- Cross member under the load deck of a 150 kg delivery robot. Four per robot make 2,000 a year.
- It lies across two steel rails, 30 mm wide, centred 104 mm either side of the robot's centreline. Their tops are 30 mm below the underside of the deck plate.
- The deck plate is held down by M5 countersunk screws from above, 165 mm either side of the centreline. Nothing can be reached from below once the plate is on.
- At the sides, the deck cover's rim lies against the underside of the plate from 211 mm outward, and its fixings hang there from 216 mm. At the rearmost member's corners the rim curves in to 208 mm.
- Worst case: the whole payload, 1,472 N, stands over one member, at any point along it.

The gap between rail and plate fixes the height at 30 mm, and square tube fills it with a flat face for each. I take 30 x 30 x 2 in S235, sawn to 410 mm and welded to the rails. It ends 6 mm short of the cover's rim, and 3 mm short at the rearmost member's corners.

The worst place for the payload is the free end, 101 mm outside a rail's middle: 1,472 N x 101 mm = 149 N m over about 1.87 cm³, or 80 MPa. Between the rails it is about half that.

A 2 mm wall is too thin for an M5 thread and a nut inside cannot be held, so each screw gets a blind rivet nut. Its hole is 7 mm, in the upper wall only, countersunk to 7.9 mm so that the nut's head sits flush and the deck plate lies flat. The holes are drilled after the frame is welded, which keeps them in line with the plate.

The model, in build123d:

```python
"""Deck cross tube. It lies along z, with z = 0 on the robot's centreline and y up; the deck plate's underside is at y = 15."""

from build123d import *

TUBE = 30
TUBE_WALL = 2
CROSS_HALF = 205
DECK_SCREW_Y = 165
TUBE_NUT_HOLE, TUBE_NUT_HEAD = 7, 7.9  # blind rivet nut M5
SIDES = (1, -1)  # left, right


def box_tube(width, height, wall, z0, z1):
    with BuildPart(mode=Mode.PRIVATE) as tube:
        with BuildSketch(Plane.XY.offset(z0)):
            RectangleRounded(width, height, 1.5 * wall)
            RectangleRounded(width - 2 * wall, height - 2 * wall, 0.5 * wall, mode=Mode.SUBTRACT)
        extrude(amount=z1 - z0)
    return tube.part


with BuildPart() as tube:
    add(box_tube(TUBE, TUBE, TUBE_WALL, -CROSS_HALF, CROSS_HALF))
    with Locations(*[Plane((0, TUBE / 2, s * DECK_SCREW_Y), z_dir=(0, 1, 0)) for s in SIDES]):
        CounterSinkHole(TUBE_NUT_HOLE / 2, TUBE_NUT_HEAD / 2, TUBE_WALL, 90)

result = tube.part
```
